- Three of these gears surround one pinion in a robot joint, and each turns a crankshaft at half the pinion's speed.
- Datum: the front stop on the crankshaft, measured toward the driven link.
- Pinion: 16 teeth, module 1.75, 20°, profile shift +0.5, tip 33.2 mm, centre distance 42 mm, covering the first 10 mm and more.
- Crankshaft: a 16-tooth spline, module 0.8, 20°, shift 0.25, tip diameter 14.8, root 11.2.
- Stops: 1 mm circlips at 0 and 8 mm; their lugs reach 21.4 mm diameter.
- Room: a 62 mm pocket; the link's face is at 11.5 mm.
- Peak torque: 19 N m, both ways, in grease.
- The gear may go on in any spline position, and all three cranks must still be in phase.
- 30,000 a year.

Half speed and a 42 mm centre distance call for 32 teeth of module 1.75, with a shift of −0.5 to match the pinion's +0.5. The teeth are thinned by 0.04 mm for play.

Peak force on a tooth is 19 N m / 0.028 m = 680 N. Over a 10 mm face, with a form factor of 3, that is about 120 MPa, modest for carburised 16MnCr5. The gear is turned from bar, its spline is broached, and the teeth are hobbed on that spline, so both stay in step.

Each gap of the spline lies under a gear tooth. One spline step equals two teeth, so any fitted position is in time.

The hub is 8 mm wide to fit between the stops, while the rim keeps 10 mm. The difference forms a recess of 28 mm diameter, which holds the rear circlip with its lugs. The rim ends 1.5 mm short of the link.

The part in CadQuery (millimetres):

```python
"""Spur gear. The front stop is at z = 0, and the driven link lies toward -z."""

from math import acos, cos, degrees, pi, radians, sin, tan
import cadquery as cq

EDGE = 0.3
LEAD_IN = 0.5
SPLINE = dict(module=0.8, teeth=16, shift=0.25)  # two gear teeth to each tooth, so a gear is in time however it goes on
SPLINE_BORE_D = 12.4
SPLINE_ROOT_D = 15.1
PRESSURE_ANGLE = 20
GEAR = dict(module=1.75, teeth=32, shift=-0.5, backlash=0.04)
GEAR_D = 57.7
GEAR_W = 10
GEAR_HUB_W = 8
GEAR_RECESS_D = 28


def polar(radius, angle):
    return radius * cos(radians(angle)), radius * sin(radians(angle))


def toothed(tip_d, module, teeth, shift, backlash=0):
    """Bar of involute teeth, one of them on +x, longer than the gear at both ends."""
    alpha = radians(PRESSURE_ANGLE)
    pitch_r, tip_r = module * teeth / 2, tip_d / 2
    base_r = pitch_r * cos(alpha)
    root_r = pitch_r - module * (1.25 - shift)
    thickness = module * (pi / 2 + 2 * shift * tan(alpha)) - backlash

    def half_angle(r):
        roll = acos(min(base_r / r, 1))
        return degrees(thickness / 2 / pitch_r + tan(alpha) - alpha - tan(roll) + roll)

    radii = [base_r + (tip_r - base_r) * (k / 4) ** 1.5 for k in range(5)]
    root_angle = half_angle(root_r)
    pitch = 360 / teeth
    outline = cq.Workplane("XY", origin=(0, 0, -1.5 * GEAR_W)).moveTo(*polar(root_r, -root_angle))
    for k in range(teeth):
        middle = k * pitch
        rising = [polar(r, middle - half_angle(r)) for r in radii]
        falling = [polar(r, middle + half_angle(r)) for r in reversed(radii)]
        outline = (
            outline.lineTo(*rising[0])
            .spline(rising[1:], includeCurrent=True)
            .threePointArc(polar(tip_r, middle), falling[0])
            .spline(falling[1:], includeCurrent=True)
            .lineTo(*polar(root_r, middle + root_angle))
            .threePointArc(polar(root_r, middle + pitch / 2), polar(root_r, middle + pitch - root_angle))
        )
    return outline.close().extrude(2 * GEAR_W)


recess = (
    cq.Workplane("XY", origin=(0, 0, -GEAR_W))
    .circle(GEAR_RECESS_D / 2)
    .extrude(GEAR_W - GEAR_HUB_W)
    .faces(">Z")
    .edges()
    .fillet(LEAD_IN)
)

gear = (
    cq.Workplane("XY")
    .circle(GEAR_D / 2)
    .extrude(-GEAR_W)
    .cut(recess)
    .faces("<Z or >Z")
    .edges()
    .chamfer(EDGE)
    .faces(">Z")
    .workplane()
    .hole(SPLINE_BORE_D)
    .edges("%CIRCLE")
    .filter(lambda edge: abs(edge.radius() - SPLINE_BORE_D / 2) < 1e-6)
    .chamfer(EDGE)
)
gear = gear.intersect(toothed(GEAR_D + 2 * EDGE, **GEAR))
# Each gap of the spline lies under a tooth
gear = gear.cut(toothed(SPLINE_ROOT_D, **SPLINE))

result = gear
```
